- Closes the back of a three-pole 400 V switch and carries its contacts. 40,000 a year.
- Datum: plate centre, back face; z forward, mm. Poles at x -23, 0, 23; each has terminals at +y and -y.
- Housing opening 67.8 x 77.2, corners 4, 2 deep; 2.9 screws at (±11.5, ±30).
- Contacts: 10 wide, from y 6, back at z 6, hole 3 at y 17; 9 N each.
- Cages: 14 x 12 at y 30, back at z 2.5.
- Arc chutes: 18.4 wide, y 10 to 22.7, from z 2. Their steel plates, 16 wide and up to z 15.9, go in at y 10 and are to be kept in.
- Cable mouths at y 40.5: 12 wide, open to z 24.5. Admit a 7.7 ferrule at z 13.8 and an 8 x 2 bar, but no finger; let arc gas out.
- Sensing wire 1.7 thick at z 20.3, 2.9 off each pole's centre, toward -x at +y and toward +x at -y, to be gripped.
- M4 screws that fix the switch: at (-28.5, 45.5) and (28.5, -45.5), heads 8 wide on the base at z 0. The way to them from a live cage, round the plastic and through its gaps, is to be 6.3 or more.
- Moving carrier: 8 wide; its 2.3 slots at x ±8.45 and ±14.55 come down to z 14.2. Its foot comes down to z 6.2, and to 10.6 over the return spring. It runs on to the neutral pole through an 8.7 slot in the housing's +x end wall, from x 32.6; a skirt on it there, from x 34.3, comes down to z 0.3. The slot is to be shut below the carrier.
- Return spring: 4.2 outside, x 11.5.

One moulding in flame-retardant glass-filled polyamide does the insulating, locating and guarding. A 2 mm floor, 67.5 x 76.9, drops into the housing's opening.

Raised beds bring each contact to z 6, and a 3.04 peg grips its hole. Two ribs in each pole join the opposite beds and stiffen the floor. Cradles 17.8 wide locate the cages, and short stops hold the chutes.

Each mouth gets a guard 2.4 thick at the foot and 2.0 at the top. It holds an 8 port with a bar slot of 8.6 x 2.6 behind it, joined by a 5.6 neck. The guard ends at z 21.5, so a 3 mm slit above it releases the gas. A 1.6 slot in its top edge grips the 1.7 wire.

Fins 1.5 thick rise to z 13.8 into the carrier's slots. They part neighbouring arc chambers and stay 0.4 short of the slot ends when the carrier is fully down. Two ribs between them guide the return spring.

CAD program (FreeCAD, mm):

```python
"""Pole back plate."""

import math

import FreeCAD as App
import Part
from FreeCAD import Vector

DRAFT = 0.5
WALL = 2
BLEND, ROOT = 0.8, 0.5  # radii of a moulding's inside corners, and at the foot of its ribs and bosses
CLEAR = 3.4
TIGHT = 0.04
RIB_T = 1.6
TIE_T = 0.6 * WALL
POLE_PITCH = 23
BLOCK_W = 71
POLE_XS = (-POLE_PITCH, 0, POLE_PITCH)
BLOCK_H = 81
BARRIER_T = 1.8
TERMINAL_Y = 30
MOUTH_W = 12
GUARD_T, GUARD_TOP = 2.4, 21.5  # a guard shuts each mouth but for the gas slit above it, and grips the sensing wire
LAP_W, LAP_T, LAP_TOP, LAP_PLAY = 17, 1.7, 12, 0.2  # a guard laps behind both sides of its mouth, to keep the way from the cage to the M4 screws that fix the switch at 6.3 and more
PORT_D, PORT_Z, PORT_LEAD = 8, 13.8, 0.3  # takes 25 mm2 in its ferrule, and stops the test finger of IEC 60529
BAR_SLOT_W, BAR_SLOT_H, BAR_SLOT_Z, PORT_NECK_W = 8.6, 2.6, 9.1, 5.6  # behind the port, for an 8 x 2 bar or a second conductor that links the load sides
CHAMBER_W = 19.2
CHAMBER_H = 77
CHAMBER_R = 3
BACK_RIM, BACK_R = 1.6, 4  # wall beside the back plate, and its corners
SLOT_W = 8.7  # guide of the carrier
FIN_X = 8.45
FIN_T = 1.5
FIN_TOP = 13.8
FIN_PLAY = 0.4
SKIRT_T = 1.2
DAM_TOP = 6
CRADLE_Y, CRADLE_W, CRADLE_H, SILL_L, SILL_CORE = 4.6, 17.8, 4, 4.3, (8.3, 1.5)  # seats of a cage, from its middle, and the sill of its cable mouth
CAGE_W = 14
CAGE_L = 12
CAGE_Z = 2.5
CAGE_PLAY = 0.2
CAGE_FLOOR = 3.5
TAP_X = 5
TAP_Z = 20.3
COPPER_T = 2
CONTACT_Z = CAGE_Z + CAGE_FLOOR
CONTACT_W, CONTACT_START, CONTACT_PEG_Y = 10, 6, 17
CHUTE_W = 18.4
CHUTE_START = 10
CHUTE_END = 22.7
ARC_POST_W, ARC_POST_TOP, CHUTE_STOP_TOP = 3, 16.5, 5  # on the back plate, before and behind a chute
SPRING_WELL_TOP = 10  # two ribs between the fins guide the opening spring
OPENING_SPRING = (4.2, 0.4, 14, 19.2, 14)  # 1.8 to 3.6 N; keeps the carrier open through the toggle's lost motion
SNAP_X = POLE_PITCH / 2  # over a partition, in the middle of the contact load
PIN_D = 3
WIRE_D = 1.7
WIRE_GRIP = 0.1  # a slot is so much narrower than the lead that is pressed into it
GRIP_SLOT_W = WIRE_D - WIRE_GRIP
TAG_L = 9
TAG_W = 2.2
TAG_EYE_X = TAP_X - TAG_L + TAG_W / 2
SIDES = (-1, 1)


def rounded(width, height, corner, z=0):
    """The wire of a rectangle with round corners, about the Z axis."""
    x, y = width / 2 - corner, height / 2 - corner
    arcs = [
        Part.makeCircle(corner, Vector(cx, cy, z), Vector(0, 0, 1), angle, angle + 90)
        for cx, cy, angle in ((x, y, 0), (-x, y, 90), (-x, -y, 180), (x, -y, 270))
    ]
    edges = []
    for arc, following in zip(arcs, arcs[1:] + arcs[:1]):
        edges += [arc, Part.makeLine(arc.Vertexes[-1].Point, following.Vertexes[0].Point)]
    return Part.Wire(edges)


def rounded_block(width, height, corner, length):
    """A rectangle with round corners, extruded along Z with draft."""
    inset = length * math.tan(math.radians(DRAFT))
    far = rounded(width - 2 * inset, height - 2 * inset, corner - inset, length)
    return Part.makeLoft([rounded(width, height, corner), far], True, True)


def stand(solid, places, start, end):
    """A solid that rises from the XY plane, at each place from start towards end, forward or backward."""
    if end < start:
        solid = solid.rotated(Vector(0, 0, 0), Vector(1, 0, 0), 180)
    return [solid.translated(Vector(x, y, start)) for x, y in places]


def pad(places, width, height, start, end, draft=DRAFT, edge=0, blend=0, root=0):
    """A rectangle at each place, extruded along Z.

    Edge rounds its far edges, blend its sides' edges with them, and root flares its foot.
    """
    x, y, length = width / 2, height / 2, abs(end - start)
    inset = length * math.tan(math.radians(draft))
    solid = Part.makeWedge(-x, 0, -y, inset - y, inset - x, x, length, y, y - inset, x - inset)
    solid.rotate(Vector(0, 0, 0), Vector(1, 0, 0), 90)  # a wedge narrows along Y
    if edge:
        solid = solid.makeFillet(edge, [e for e in solid.Edges if e.CenterOfMass.z > length - 1e-4])
    if blend:
        solid = solid.makeFillet(blend, [e for e in solid.Edges if e.CenterOfMass.z > 1e-4])
    if root:
        base = Part.makeBox(width + 4 * root, height + 4 * root, root, Vector(-x - 2 * root, -y - 2 * root, -root))
        solid = solid.fuse(base)
        foot = [
            e for e in solid.Edges
            if abs(e.CenterOfMass.z) < 1e-4 and abs(e.CenterOfMass.x) < x + root and abs(e.CenterOfMass.y) < y + root
        ]
        solid = solid.makeFillet(root, foot).cut(base)
    return stand(solid, places, start, end)


def pocket(places, width, height, start, end, radius=BLEND):
    """A moulded hollow, with round corners."""
    return pad(places, width, height, start, end, blend=radius)


def boss(places, diameter, start, end):
    """A circle at each place, extruded along Z."""
    return [Part.makeCylinder(diameter / 2, end - start, Vector(x, y, start)) for x, y in places]


def cross_window(places, width, height, start, end, corner):
    """A rounded rectangle at each (x, z), extruded along Y."""
    face = Part.Face(rounded(width, height, corner))
    face.rotate(Vector(0, 0, 0), Vector(1, 0, 0), 90)
    return [face.translated(Vector(x, start, z)).extrude(Vector(0, end - start, 0)) for x, z in places]


def both_ends(xs, y):
    return [(x, up * y) for x in xs for up in (1, -1)]


width = BLOCK_W
poles = POLE_XS
screw_x = POLE_PITCH / 2
dam = (POLE_PITCH + CHAMBER_W / 2, BLOCK_W / 2 - SKIRT_T - FIN_PLAY)  # from x, to x; shuts the slot in the end wall below the carrier, beside its skirt

bed_l = TERMINAL_Y - CAGE_L / 2 - CAGE_PLAY - CONTACT_START
beds, sills = both_ends(poles, CONTACT_START + bed_l / 2), both_ends(poles, (BLOCK_H - SILL_L) / 2)
stops, posts = [[x + way * (CHUTE_W - stop_w) / 2 for x in poles for way in SIDES] for stop_w in (WALL, ARC_POST_W)]
guards, fins = both_ends(poles, (BLOCK_H - GUARD_T) / 2), [(x + FIN_X, 0) for x in poles[:-1]] + [(x - FIN_X, 0) for x in poles[1:]]

plate = Part.Face(rounded(width - 2 * BACK_RIM - 0.3, CHAMBER_H - 0.1, BACK_R)).extrude(Vector(0, 0, WALL))
plate = plate.fuse(pad(beds, CONTACT_W, bed_l, WALL, CONTACT_Z, root=ROOT))
plate = plate.cut(pocket(beds, CONTACT_W - 2 * WALL, bed_l - 2 * WALL, 0, CONTACT_Z - WALL))
ribs = [(x + way * (CONTACT_W - WALL - 0.4) / 2, 0) for x in poles for way in SIDES]
plate = plate.fuse(pad(ribs, RIB_T, 2 * CONTACT_START + 1, WALL, CONTACT_Z - 0.2, root=ROOT))  # ribs under the contact load
plate = plate.fuse(boss(both_ends(poles, CONTACT_PEG_Y), PIN_D + TIGHT, CONTACT_Z, CONTACT_Z + COPPER_T))  # locates a contact, which its chute holds down
plate = plate.fuse(pad(sills, MOUTH_W - 0.3, SILL_L, 0, CONTACT_Z))
plate = plate.fuse(pad(guards, MOUTH_W - 0.3, GUARD_T, 0, GUARD_TOP))

laps = rounded_block(CHAMBER_W - 2 * LAP_PLAY, CHAMBER_H - 2 * LAP_PLAY, CHAMBER_R - LAP_PLAY, LAP_TOP - WALL)
for strip in pad(both_ends([0], CHAMBER_H / 2 - LAP_PLAY), LAP_W, 2 * LAP_T, 0, LAP_TOP - WALL):
    plate = plate.fuse(stand(laps.common(strip), [(x, 0) for x in poles], WALL, LAP_TOP))

tags = [place for x in poles for place in ((x + TAG_EYE_X, BLOCK_H / 2), (x - TAG_EYE_X, -BLOCK_H / 2))]
plate = plate.cut(pad(tags, GRIP_SLOT_W, 3 * GUARD_T, GUARD_TOP, TAP_Z - WIRE_D / 2, edge=ROOT))
for x, y in both_ends(poles, BLOCK_H / 2):
    mouth, inward = Vector(x, y, PORT_Z), Vector(0, -y, 0)
    plate = plate.cut(Part.makeCylinder(PORT_D / 2, SILL_L, mouth, inward))
    plate = plate.cut(Part.makeCone(PORT_D / 2 + PORT_LEAD, PORT_D / 2 - PORT_LEAD, 2 * PORT_LEAD, mouth, inward))
for up in SIDES:
    for z, slot_w in ((BAR_SLOT_Z, BAR_SLOT_W), (BAR_SLOT_Z + BAR_SLOT_H / 2, PORT_NECK_W)):
        plate = plate.cut(cross_window([(x, z) for x in poles], slot_w, BAR_SLOT_H, up * BLOCK_H / 2, up * (BLOCK_H / 2 - SILL_L), ROOT))
plate = plate.cut(stand(rounded_block(*SILL_CORE, ROOT, CONTACT_Z - WALL), sills, 0, CONTACT_Z - WALL))

for y in (TERMINAL_Y - CRADLE_Y, TERMINAL_Y + CRADLE_Y):
    plate = plate.fuse(pad(both_ends(poles, y), CRADLE_W, BARRIER_T, WALL, CAGE_Z + CRADLE_H))
    plate = plate.cut(pad(both_ends(poles, y), CAGE_W + 4 * CAGE_PLAY, WALL, CAGE_Z, CAGE_Z + CRADLE_H, draft=0))
plate = plate.fuse(pad(both_ends(stops, CHUTE_END + 0.1 + WALL / 2), WALL, WALL, WALL, CHUTE_STOP_TOP, draft=0))  # stops of the chute
plate = plate.fuse(pad(both_ends(posts, CHUTE_START - 0.1 - WALL / 2), ARC_POST_W, WALL, WALL, ARC_POST_TOP))  # keep the arc plates in their slots
plate = plate.fuse(pad([(sum(dam) / 2, 0)], dam[1] - dam[0], SLOT_W - 0.3, 0, DAM_TOP))
plate = plate.fuse(pad(fins, FIN_T, 2 * CHUTE_START - WALL, WALL, FIN_TOP))
well = both_ends([SNAP_X], (OPENING_SPRING[0] + FIN_PLAY + TIE_T) / 2)
plate = plate.fuse(pad(well, POLE_PITCH - 2 * FIN_X, TIE_T, WALL, SPRING_WELL_TOP))  # well of the opening spring
plate = plate.cut(boss(both_ends((-screw_x, screw_x), TERMINAL_Y), CLEAR - 0.4, 0, WALL))

result = plate.removeSplitter()
Part.show(result)
```
